- Function: closes the sloping front of a field robot's roof, above the light band, and sheds rain.
- Opening: 444 mm wide between two plastic corner pieces and 176 mm long down the slope, which falls at 33°.
- The roof's edge stops 1 mm short of the opening at the top. That seam will be filled with sealant.
- At the bottom the opening ends at the outer face of an upright 2 mm sheet, level with that sheet's top edge.
- Support: three plastic ribs, 24 mm wide, at the middle and 110 mm to each side. They can take small screws 18 mm and 156 mm down the slope from the top of the opening.
- Someone may lean on it with a hand, 200 N between two ribs.
- It must come off for work on the wiring beneath.
- The rest of the roof is white.
- Full sun, rain, hose. Five a year.

The opening is flat and straight-sided, so the part is a laser-cut rectangle with no bends. I use 2 mm 5052-H32, powder-coated white to match the roof.

A hand between two ribs bends the sheet with about 200 N × 110 mm / 4 = 5.5 N m. If a strip 100 mm wide carries that, the stress is 82 MPa, well under the alloy's yield of about 190. Between the ribs, flanges or stiffeners aren't needed.

The ends need support of their own. Each reaches 98 mm past its outer rib. With nothing beneath, 200 N at the edge there gives 19.6 N m, or 294 MPa in such a strip: over the yield, so it can stay bent. I therefore ask the corner pieces' designer for a ledge on each, 10 mm wide, 8 mm thick and as long as the sheet's side, in line with the ribs' tops. The sheet's end rests on 8 mm of it. From rib to ledge is no further than from rib to rib, so the stress there stays within the same 82 MPa. If only 30 mm of the ledge's length takes the 200 N, at its very edge, that is 2 N m on 320 mm³, or 6 MPa, which the plastic bears. The model doesn't have these ledges yet, and each corner piece must get its own before the panel is made.

The sheet measures 440 × 172 mm. That leaves 2 mm at each corner piece, 1 mm at the top and 3 mm at the bottom: room for coating and tolerance, and with the roof's own 1 mm at the top, seams wide enough for sealant to enter. Gaps of 0.5 mm at the sides would keep it out. If only the top were sealed, the rain that runs down the panel would meet a slot of 1.3 mm behind the upright sheet's edge, which lets it in. So the bottom and both sides are sealed too. The ledges back the side beads, and the bottom bead is smoothed so that it leads the water over that edge.

Six 4.5 mm holes lie over the ribs. They are generous for 3.5 mm tapping screws, so the panel can be centred before it is tightened. To open it, one cuts the sealant all round and takes out six screws; once closed, it is sealed anew.

CAD program (OpenSCAD, mm):

```openscad
// Front facet. About its middle.

$fn = 96;

SKIN = 2;
CORNER_X = 222;
CORNER_R = 240;
ROOF_Z = 1115;
EAVE_Z = 1020;
ROOF_R = 92;
SEAM = 1;
FACET_L = norm([ROOF_Z - EAVE_Z, CORNER_R - ROOF_R]);
FACET_MID = FACET_L / 2 - SEAM;
FACET_SCREWS = [FACET_MID - 69, FACET_MID + 69];
RIB_XS = [-110, 0, 110];
CLEAR = 4.5;  // M4

module face() {
    square([2 * (CORNER_X - 2 * SEAM), 2 * (FACET_MID - SEAM)], center = true);  // leaves 2 mm at each side for sealant
}

module holes() {
    for (x = RIB_XS, s = FACET_SCREWS)
        translate([x, s - FACET_MID])
            circle(d = CLEAR);
}

module plate() {
    linear_extrude(height = SKIN)
        difference() {
            face();
            holes();
        }
}

plate();
```
